- Joins a robot's forearm to the bend axis of its wrist, and houses the mitre gears between them in grease.
- Datum: where the forearm's axis crosses the bend axis.
- Forearm: its end face is 106 mm behind the datum, with a 52 mm spigot 5 long, eight M5 on an 89 mm circle and a 6 mm dowel at 44 mm.
- A 6205 bearing (52 × 15 mm) sits in the neck, its front face 34.5 mm behind the datum. The forearm's spigot holds it there through a sleeve in the same bore.
- On the bend axis: at +36 mm a reducer with 70 mm pilot and eight M4 on 80 mm; on the other side a 6806 bearing (42 × 7) from −39.5 mm, with a 62 mm seal cap outside it, held by four M3 on 52 mm.
- The mitre gears are about 47 mm across.
- A fork swings 108° each way. Its cheeks are at −47.5 and +38 mm, its barrel 48 mm from the axis. To set its zero, a 4 mm pin passes through the cheek at −47.5 into this part, 36 mm from the bend axis.
- Peak torque: 215 N m about the forearm, 96 about the bend axis.
- 300 a year; every gram loads the arm.

Two bores that cross at right angles suggest a tee: a drum on the bend axis and a neck toward the forearm. I cast it in A356 round a tee-shaped core. Sand suits 300 a year, and aluminium keeps the end of the arm light.

The drum is 90 mm across, which clears the fork's barrel by 3 mm and just takes the reducer's screw circle. Its 58 mm room leaves space for grease round the gears. The neck is 64 mm beside the drum, a 6 mm wall round the bearing. There 215 N m gives about 7 MPa. It widens to 72 mm and a 104 mm flange for the M5 circle.

Three ends are milled, since gear mesh depends on those seats. One straight 52.02 mm bore takes both spigot and bearing. The dowel has a radial slot, so it only clocks the joint. An O-ring groove in the flange face and two M6 plugs in the drum keep the grease in and let it be changed.

The part in build123d (millimetres):

```python
"""Wrist body."""

import functools
from math import atan2, cos, degrees, radians, sin, tan
from typing import NamedTuple
from build123d import *

class Bore(NamedTuple):
    """A stepped seat on the z axis of `at`: (diameter, z of its floor) from the mouth inward, with a lead-in."""
    at: Location
    mouth: float
    steps: list


class Holes(NamedTuple):
    """Holes along the z axis of `at`, from `mouth` to `end`.
    kind: clear, blind (with the drill's point), countersunk, reamed (over a deeper drilling), dowel (reamed to its end), tapped (blind) or threaded (through)."""
    at: Location
    points: list
    d: float
    mouth: float
    end: float
    kind: str = "clear"
    head: tuple = None  # counterbore or spot face: diameter, z of its floor


class DowelSlot(NamedTuple):
    """A short radial slot for a dowel at `point`, sunk along the z axis of `at` from `face` to `floor`. The pilot centres the joint, and the dowel only clocks it."""
    at: Location
    point: tuple
    face: float
    floor: float


def polar(radius, angle):
    return radius * cos(radians(angle)), radius * sin(radians(angle))


def circle_of(diameter, count, start=0.0):
    return [polar(diameter / 2, start + 360 * k / count) for k in range(count)]


PITCH = {3: 0.5, 4: 0.7, 5: 0.8, 6: 1.0, 8: 1.25, 10: 1.5, 12: 1.75, 16: 2.0}
TAP_DRILL = {3: 2.5, 4: 3.3, 5: 4.2, 6: 5.0, 8: 6.8, 10: 8.5, 12: 10.2, 16: 14.0}
BEARINGS = {"698": (8, 19, 6, 11.5), "6700": (10, 15, 4, 11.7), "6800": (10, 19, 5, 12.9), "63800": (10, 19, 7, 12.9), "6900": (10, 22, 6, 13.8), "6805": (25, 37, 7, 28.8),
            "6205": (25, 52, 15, 33.6), "6806": (30, 42, 7, 33.8), "6807": (35, 47, 7, 38.8), "6813": (65, 85, 10, 71.5)}  # bore, outside, width, top of the inner ring
lead_in = 0.5
drill_point = 0.3
bearing_fit = 0.005
HOUSING = {size: outside - 2 * bearing_fit for size, (_, outside, *_) in BEARINGS.items()}  # M7
SLIDING = {size: outside + 0.02 for size, (_, outside, *_) in BEARINGS.items()}  # H7
draft = 1.2
slope = tan(radians(draft))
stock = 3
dowel_d = 6
dowel_slot_length, dowel_slot_width, dowel_slot_deep = 8, dowel_d + 0.02, 7
notch_width = 4  # the pin hole
forearm_length = 730
HERE = Location()
AHEAD = Rot(0, 90, 0)
ACROSS = Plane.YZ.location  # z along x
wave_pilot = 70
wave_case_points = circle_of(80, 8, 22.5)
neck_joint = 624
neck_flange_radius = 52
neck_points, neck_dowel = circle_of(89, 8, 22.5), [(0, 44)]
drum_radius, drum_near, drum_far, drum_room = 45, -44, 36, 58
neck_radii, neck_flange_thick, neck_bearing = (32, 36), 10, 34.5
neck_core, trunnion_core = 44, 32
neck_length = forearm_length - neck_joint
NECK_SEAT = Bore(AHEAD, -neck_length, [(SLIDING["6205"], -neck_bearing), (48, -10)])
neck_ring = (58, 1.5)
NECK_THREADS = Holes(AHEAD, neck_points, 5, -neck_length, neck_flange_thick - neck_length + 1, "threaded")
NECK_PIN = DowelSlot(AHEAD, *neck_dowel, -neck_length, dowel_slot_deep - neck_length)
BEND_SEAT = Bore(HERE, drum_far, [(wave_pilot, drum_far - 5)])
BEND_THREADS = Holes(HERE, wave_case_points, 4, drum_far, drum_far - 9.5, "tapped")
trunnion_cap_d = 62
trunnion_cap_seat = drum_near + 2
trunnion_bearing_low = drum_near + 4.5
drum_floor = drum_near + 16
TRUNNION_SEAT = Bore(HERE, drum_near, [(trunnion_cap_d + 0.5, trunnion_cap_seat), (HOUSING["6806"], trunnion_bearing_low + BEARINGS["6806"][2]), (38, drum_floor + 3)])
TRUNNION_THREADS = Holes(HERE, circle_of(52, 4, 45), 3, trunnion_cap_seat, trunnion_cap_seat + 6.5, "tapped")
DRUM_PLUGS = [Holes(Pos(0, 0, 14) * Rot(0, 0, angle) * AHEAD, [(0, 0)], 6, drum_radius, drum_room / 2 - 1, "threaded") for angle in (90, 270)]  # grease in and out
bend_pin = [(0, -36)]  # with the fork in line with the forearm, a pin passes through the cheek into the drum
DRUM_PIN = Holes(HERE, bend_pin, notch_width, drum_near, drum_near + 6, "reamed")


def plane_of(at, z=0.0):
    return Plane(at * Pos(0, 0, z))


def outline(points, plane=Plane.XY):
    """A polygon; a third number rounds that corner."""
    with BuildSketch(plane) as sketch:
        Polygon(*[p[:2] for p in points], align=None)
        for x, y, *radius in points:
            if radius:
                fillet(sketch.vertices().sort_by_distance((x, y, 0))[0], radius[0])
    return sketch.sketch


def turn(profile, at=HERE, mode=Mode.ADD):
    """Revolves (radius, z) points about the z axis of `at`."""
    frame = Plane(at)
    section = outline(profile, Plane(frame.origin, x_dir=frame.x_dir, z_dir=-frame.y_dir))
    revolve(section, Axis(frame.origin, frame.z_dir), mode=mode)


def inset_outline(points, inset):
    """The same polygon with every side moved inward."""
    spots = [Vector(*p[:2]) for p in points]
    sense = 1 if sum(a.cross(b).Z for a, b in zip(spots, spots[1:] + spots[:1])) > 0 else -1
    moved = []
    for k, (x, y, *radius) in enumerate(points):
        a, b = (spots[k] - spots[k - 1]).normalized(), (spots[(k + 1) % len(spots)] - spots[k]).normalized()
        shift = Vector(-a.Y - b.Y, a.X + b.X) * (sense * inset / (1 + a.dot(b)))
        moved.append((x + shift.X, y + shift.Y, *[max(r - inset * (1 if sense * a.cross(b).Z > 0 else -1), 1) for r in radius]))
    return moved


def prism(points, start, end, at=HERE, mode=Mode.ADD, taper=0.0):
    section = outline(points, plane_of(at, start))
    if taper:
        loft([section, outline(inset_outline(points, abs(end - start) * tan(radians(taper))), plane_of(at, end))], ruled=True, mode=mode)
    else:
        extrude(section, amount=end - start, dir=Plane(at).z_dir, mode=mode)


def roofed(low, top, at=HERE, reach=200):
    """Trims the ends of a casting that is parted at y = 0, so that they slope away from the parting."""
    fall = reach * slope
    prism([(0, top), (reach, top - fall), (reach, low + fall), (0, low), (-reach, low + fall), (-reach, top - fall)], -reach, reach, at * ACROSS, Mode.INTERSECT)


def rods(points, d, start, end, at=HERE, mode=Mode.ADD):
    with Locations(plane_of(at, (start + end) / 2)):
        with Locations(*points):
            Cylinder(d / 2, abs(end - start), mode=mode)


def disc(d, start, end, at=HERE, mode=Mode.ADD):
    rods([(0, 0)], d, start, end, at, mode)


def inward(feature):
    end = feature.steps[0][1] if isinstance(feature, Bore) else feature.end
    return 1 if end > feature.mouth else -1


def led_in(seat):
    """For each step, whether its mouth is chamfered: the first, and those behind a wide shoulder."""
    return [True] + [outer - inner >= 10 for (outer, _), (inner, _) in zip(seat.steps, seat.steps[1:])]


def bore(*seats):
    for seat in seats:
        way, z = inward(seat), seat.mouth
        profile = [(0, z - way), (seat.steps[0][0] / 2 + lead_in + 1, z - way)]
        for (d, floor), chamfered in zip(seat.steps, led_in(seat)):
            profile += [(d / 2 + lead_in, z)] * (chamfered and z != seat.mouth) + [(d / 2, z + way * lead_in * chamfered), (d / 2, floor)]
            z = floor
        turn(profile + [(0, z)], seat.at, Mode.SUBTRACT)


def drill_end(holes):
    """Where the drill's full diameter ends: past a blind thread or a reamed length."""
    extra = 3 * PITCH[holes.d] if holes.kind == "tapped" else 1 if holes.kind == "reamed" else 0
    return holes.end + inward(holes) * extra


def drill(*patterns):
    for holes in patterns:
        rods(holes.points, holes.d, holes.mouth, holes.end, holes.at, Mode.SUBTRACT)
        if holes.kind in ("tapped", "reamed"):
            pilot = TAP_DRILL[holes.d] if holes.kind == "tapped" else holes.d - 0.2
            rods(holes.points, pilot, holes.end, drill_end(holes), holes.at, Mode.SUBTRACT)
        if holes.head:
            rods(holes.points, holes.head[0], holes.mouth - inward(holes) * stock, holes.head[1], holes.at, Mode.SUBTRACT)
        if holes.kind == "blind":
            for point in holes.points:
                turn([(0, holes.end), (holes.d / 2, holes.end), (0, holes.end + inward(holes) * drill_point * holes.d)], holes.at * Pos(*point), Mode.SUBTRACT)
        if holes.kind == "countersunk":
            wide, seat = holes.head
            for point in holes.points:
                turn([(0, seat), (wide / 2, seat), (0, seat + inward(holes) * wide / 2)], holes.at * Pos(*point), Mode.SUBTRACT)


def slot_frame(slot):
    """On the dowel's axis, with x away from the joint's."""
    return slot.at * Pos(*slot.point) * Rot(0, 0, degrees(atan2(slot.point[1], slot.point[0])))


def dowel_slot(*slots):
    for slot in slots:
        with BuildSketch(plane_of(slot_frame(slot), slot.face)) as sketch:
            SlotOverall(dowel_slot_length, dowel_slot_width)
        extrude(sketch.sketch, amount=slot.floor - slot.face, dir=Plane(slot.at).z_dir, mode=Mode.SUBTRACT)


def groove_size(ring):
    """Mean radius, half width and depth for an O-ring (bore, cord): squeezed 24%, filled 76%."""
    return (ring[0] + ring[1]) / 2, 0.68 * ring[1], 0.76 * ring[1]


def ring_groove(ring, z, way, at=HERE):
    """A face groove, sunk from z."""
    middle, half, depth = groove_size(ring)
    turn([(middle - half, z), (middle + half, z), (middle + half, z + way * depth), (middle - half, z + way * depth)], at, Mode.SUBTRACT)


@functools.cache
def wrist_body_casting():
    flange = neck_flange_thick - neck_length
    with BuildPart() as part:
        disc(2 * drum_radius, drum_near - 9, drum_far + 9)
        roofed(drum_near - stock - 1, drum_far + stock + 1)
        with BuildPart():
            turn([(0, -neck_length - 9), (neck_flange_radius, -neck_length - 9), (neck_flange_radius, flange - 1, 2), (neck_radii[1], flange + 1, 6), (neck_radii[0], -50), (neck_radii[0], -10), (0, -10)], AHEAD)
            roofed(-neck_length - stock - 1, 0, AHEAD)
    return part.part


@functools.cache
def wrist_body_core():
    with BuildPart() as part:
        turn([(0, drum_near - 9), (trunnion_core / 2, drum_near - 9), (trunnion_core / 2, drum_floor), (drum_room / 2, drum_floor, 3), (drum_room / 2, drum_far + 9), (0, drum_far + 9)])
        disc(neck_core, -neck_length - 9, -10, AHEAD)
    return part.part


with BuildPart() as part:
    add(wrist_body_casting())
    add(wrist_body_core(), mode=Mode.SUBTRACT)
    disc(2 * drum_radius + 4, drum_far, drum_far + 9, mode=Mode.SUBTRACT)
    disc(2 * drum_radius + 4, drum_near - 9, drum_near, mode=Mode.SUBTRACT)
    disc(2 * neck_flange_radius + 4, -neck_length - 9, -neck_length, AHEAD, Mode.SUBTRACT)
    bore(NECK_SEAT, BEND_SEAT, TRUNNION_SEAT)
    ring_groove(neck_ring, -neck_length, 1, AHEAD)
    drill(NECK_THREADS, BEND_THREADS, TRUNNION_THREADS, DRUM_PIN, *DRUM_PLUGS)
    dowel_slot(NECK_PIN)

result = part.part
```
